- Flexible air duct between the floating brush housing of a robot vacuum and the fixed wall of its dirt-bin bay.
- Datum: the end face of the housing's spout, with the brush down; distances run rearward.
- Spout: 48 x 18 mm outside, corners about 6 mm.
- Wall: front face at 13.5 mm, about 2.6 mm thick, with a hole of 56 x 26 mm and 10 mm corners, on the same centre line.
- Motion: the spout's end rises 8 mm, moves 1.7 mm away from the wall and tilts 6.2 degrees. This happens at every rug edge.
- The brush housing rests by its own weight, so the duct must hardly resist.
- Behind the wall, no more than 2.0 mm is free before the bin.
- A foam seal on the wall's rear face, with an opening of 59 x 29 mm round the hole, closes the gap to the bin; the duct's end must stay inside it.
- Suction up to 5.3 kPa; dust, hair and grit pass through.
- One per robot, 200,000 a year.

With the housing fully up, the middle of the spout's end is √(15.2² + 8²) = 17 mm from its place at the wall. The lower edge has the farthest to reach, as the hole is 4 mm larger all round: √(14.2² + 12²) = 18.6 mm, against 14.1 mm with the brush down. A straight sleeve would have to stretch by a third and would keep the brush from rising. Two folds, 3.8 mm deep, unroll to more than 22 mm, so the wall bends and hardly stretches.

The folds are about 0.6 mm thick, in a soft TPE of 30 Shore A. The resistance at the brush is to be tested.

The soft folds alone do not withstand the suction. On the 36 mm flat of a long side, one fold (I = 2 × 0.6 × 4.55 × 3.8² / 12 = 6.6 mm⁴, E about 1.1 MPa) carries 0.0053 × 5 = 0.0265 N/mm. Even with fixed ends it would sag by 0.0265 × 36⁴ / (384 × 1.1 × 6.6) = 16 mm, so both long sides would be sucked in until the wall is taut, and only about 6 mm of the passage's 18 mm would be left. Each of the two folds therefore holds a ring of 1 mm stainless spring wire inside its crest, 54.8 x 24.8 mm outside, with its ends welded. Even a straight wire of that length on loose ends bends by only 5 × 0.0265 × 54⁴ / (384 × 190,000 × 0.049) = 0.3 mm. Between the rings, 2 × 4.55 = 9.1 mm of wall spans 5 mm and hangs in an arc about 3.1 mm deep, less than the fold's own 3.8 mm, so the passage stays open.

The rings leave the folds free to unroll. With the housing fully up, the folds at the lower edge are still about 4.55 × √(1 − (18.6 / 22)²) = 2.4 mm deep, which keeps the 1 mm wire in its crest. The rings are a bought piece of their own, two to a duct and 400,000 a year; the model is of the moulding that takes them.

A 3 mm collar, 0.3 mm undersize on each side, stretches over the spout and is glued. At the other end a neck of 56.4 x 26.4 mm is squeezed in the hole, between a bead in front and a 1.25 mm flange behind. The squeeze alone does not hold the neck's soft long sides against the suction, so the neck is glued in the hole too.

The piece is injection moulded round a core. To strip it, the fold roots stretch by about 20%, which this material allows. The rings are put in afterwards, and stretch the roots by less.

The model, in CadQuery:

```python
"""Bellows. z runs rearward from the collar's front edge, so the datum, the spout's end face, is at z = 3. The bead and the flange at the other end sit on either side of the bay's wall."""

import cadquery as cq

PORT_W = 48
PORT_H = 18
PORT_HOLE = 4

SPOUT_Y, COLLAR_L = 36.2, 3
BELLOWS_Y, FOLD_DEPTH, FOLD_STEP, FOLD_T = SPOUT_Y - COLLAR_L, 3.8, 2.5, 1.1
BELLOWS_NECK = (49.55 - BELLOWS_Y, 52.45 - BELLOWS_Y)
BELLOWS_L = BELLOWS_NECK[1] + 1.25
FOLDS = [(COLLAR_L + 0.6 + FOLD_STEP * k, FOLD_DEPTH * (k % 2)) for k in range(5)]  # each of the two crests takes a ring of 1 mm wire, 54.8 x 24.8 outside, a piece of its own
BELLOWS_BORE = [(0, -0.3), (COLLAR_L + 0.1, -0.3), *FOLDS, (BELLOWS_NECK[0] - 0.7, PORT_HOLE - 1), (BELLOWS_L, PORT_HOLE - 1)]
BELLOWS_SKIN = [(0, FOLD_T), *[(z, g + FOLD_T) for z, g in FOLDS], (BELLOWS_NECK[0] - 0.45, PORT_HOLE + 0.9), (BELLOWS_NECK[0], PORT_HOLE + 0.9)]


def port_plan(grow):
    return cq.Sketch().rect(PORT_W + 2 * grow, PORT_H + 2 * grow).vertices().fillet(6 + grow)


def pad(sketch, z0, z1):
    """Extrudes the sketch from z0 to z1."""
    return cq.Workplane("XY", origin=(0, 0, z0)).placeSketch(sketch).extrude(z1 - z0)


def bellows_sleeve(sections):
    plans = [port_plan(grow).moved(cq.Location(cq.Vector(0, 0, z))) for z, grow in sections]
    return cq.Workplane("XY").placeSketch(*plans).loft(ruled=True)


result = (
    bellows_sleeve(BELLOWS_SKIN)
    .union(pad(port_plan(PORT_HOLE + 0.2), *BELLOWS_NECK))
    .union(pad(port_plan(PORT_HOLE + 1.3), BELLOWS_NECK[1], BELLOWS_L))
    .cut(bellows_sleeve(BELLOWS_BORE))
)
```
